Please design the shaft of our 400 W servo motor. Positions run from the housing's front face, positive toward the driven end.

- Bearing 6002 (15 × 32 × 9): −5 to 4. Bearing 6902 (15 × 28 × 7): −38 to −31, pushed forward by an 80 N spring.
- Magnet rotor, bore 18.64 mm: −26 to −6, fitted from the rear and glued.
- Brake disc, −47.5 to −41, and code disc, −59.5 to −56: D-bores of 14.02 mm, flat 6.53 mm from the axis. The encoder's cavity ends at −60.
- Lip seal for 14 mm: 4.5 to 8.5, with grease beyond.
- Then a pulley or a gear hub with a 14 mm D-bore, on a nose that ends at 24. An M4 × 10 screw holds the hub through a 1.5 mm web.

Torque is 1.3 N m, 3.8 at peak, at up to 5,700 rpm. A belt pulls 200 N at 16. Two per arm, 1,200 a year.

The bearings and bores set the diameters; strength does not. At the step in front of the 6002, the belt bends a 14 mm section with 200 × 12 = 2.4 N m, which is only 9 MPa. Plain C45 is strong enough, turned and then ground on the journals and the nose. But the seal's lip rubs at π × 14 mm × 5,700 rpm = 4.2 m/s, and would wear a groove in soft steel. So the nose is induction-hardened to 55 HRC from 4.5 to 9 before it is ground.

Both journals are 15.01 mm for a light press. Between them the shaft is 18.6 mm, which carries the rotor and gives the rear bearing its shoulder. A 1 mm collar of 19.8 mm stops the rotor on one side and the front bearing on the other. Everything behind the collar slides on from the tail, which is 13.98 mm.

The front flat starts at 9.5, so the seal's lip runs on a full round. Both flats are 0.5 mm deep. The nose has an M4 thread 9.5 mm deep, for the 8.5 mm of screw that passes the web.

CAD program (CadQuery, mm):

```python
"""Motor shaft 400 W."""

import cadquery as cq

PITCH = 0.7  # M4
NIP = 0.01
WAVE_GAP = 1.5
BORE = 15  # both bearings, 6002 in front and 6902 behind
FRONT_WIDTH, BEARING_WIDTH = 9, 7
FRONT_SHOULDER, BEARING_SHOULDER = 19.8, 18.6  # each meets the inner ring only
STACK = 28
FRONT_AT = -5
NOSE, NOSE_TO = 14, 24
BRAKE_L = 14
FLAT = 0.5
FLAT_FROM = 9.5
CODE_DISC_AT = 5
END_SCREW, END_WEB = (4, 10), 1.5  # the screw that holds a wave generator on the motor's nose, and the web under its head

# Stations along the shaft
iron_to = -6
bearing = -STACK - 3
web = bearing - BEARING_WIDTH - WAVE_GAP - 1
brake = web - BRAKE_L
start = brake - CODE_DISC_AT
front_end = FRONT_AT + FRONT_WIDTH + 0.3

journal = BORE + NIP  # within k6
nose_d = NOSE - 0.02

# diameter, from z, to z, chamfer at the lower end, chamfer at the upper end
steps = [
    (nose_d, start, web + 1, 0.25, 0),
    (journal, web + 1, bearing, 0.15, 0),
    (BEARING_SHOULDER, bearing, iron_to, 0.25, 0),
    (FRONT_SHOULDER, iron_to, FRONT_AT, 0.18, 0.25),
    (journal, FRONT_AT, front_end, 0, 0.15),
    (nose_d, front_end, NOSE_TO, 0, 0.25),
]

# The half section of the turned piece, as (r, z)
section = [(0, start)]
for d, z0, z1, low, high in steps:
    r = d / 2
    section += [(r - low, z0), (r, z0 + low)] if low else [(r, z0)]
    section += [(r, z1 - high), (r - high, z1)] if high else [(r, z1)]
section.append((0, NOSE_TO))

shaft = cq.Workplane("XZ").polyline(section).close().revolve(360, (0, 0, 0), (0, 1, 0))

# Flats for the brake and code disc, and on the nose
flat_x = NOSE / 2 - FLAT
for z0, z1 in ((start, web), (FLAT_FROM, NOSE_TO)):
    shaft = shaft.cut(
        cq.Workplane("XY", origin=(flat_x, 0, z0)).box(
            20 - flat_x, 18, z1 - z0, centered=(False, True, False)
        )
    )

# Metric thread in the nose, drilled two pitches deeper
size = END_SCREW[0]
depth = END_SCREW[1] - END_WEB + 1
core = (size - PITCH) / 2
end = depth + 2 * PITCH
tap = (
    cq.Workplane("XZ", origin=(0, 0, NOSE_TO))
    .polyline([
        (0, 0),
        (0, -end - 0.6 * core),
        (core, -end),
        (core, -depth),
        (size / 2, -depth),
        (size / 2, 0),
    ])
    .close()
    .revolve(360, (0, 0, 0), (0, 1, 0))
)

result = shaft.cut(tap)
```
